A bench autosampler draws liquid from capped vials with a 0.8 mm needle too slender to pierce a septum, so this stouter hollow needle goes in first, lets the slender one pass down inside it, and admits air round it as liquid leaves. It sits in a hub with a 1.65 mm bore that runs up 14 mm from the hub's lower face and then widens to 2 mm; below that face the vial's cap stops the hub at 18 mm, the point must reach 25 mm, and on the way it passes a 1.8 mm hole in a sprung foot. The hub's spring pushes with at most 39 N, the liquids are water, methanol, acetonitrile and ethanol, and 400 needles are needed a year.

The needle has to pierce, guide a second needle and breathe, all inside a 1.8 mm hole. I cut it from 316 needle tube, which bears the four liquids, and passivate it.

The outside is 1.6 mm, which leaves 0.1 mm all round in the foot. The 1 mm bore leaves the same round the sample needle: π/4 x (1² - 0.8²) = 0.28 mm² for air.

The length is 39 mm: 14 in the hub and 25 below it, so the point ends 7 mm past the cap's top. Taken as a free column, those 25 mm buckle at π² x 193,000 x 0.273 / (2 x 25)² = 208 N, against 39 N from the spring.

The upper end is square. The lower end is cut at 30° to the axis, which gives one point to start the hole. That slope takes up 2.8 mm, so the whole opening still lies more than 4 mm below the cap's top.

CAD program (build123d, mm):

```python
"""Air needle, upright, with its point at z = 0; the hub's lower face comes at z = 25."""

from math import radians, tan
from build123d import *

AIR_TIP = 169
STRIPPER_Z = (200, 212)
AIR_NEEDLE = (1.6, 1, STRIPPER_Z[1] - 4 - AIR_TIP)
NEEDLE_BEVEL = 60


def turned(*profile):
    with BuildPart() as piece:
        with BuildSketch(Plane.XZ):
            Polygon(*profile, align=None)
        revolve(axis=Axis.Z)
    return piece.part


def tube(outside, inside, low, high):
    return turned((inside / 2, low), (outside / 2, low), (outside / 2, high), (inside / 2, high))


def needle(outside, inside, length):
    with BuildPart() as piece:
        add(tube(outside, inside, -2, length))
        split(bisect_by=Plane((0, 0, outside / 2 * tan(radians(NEEDLE_BEVEL)))).rotated((0, -NEEDLE_BEVEL, 0)))
    return piece.part


result = needle(*AIR_NEEDLE)
```
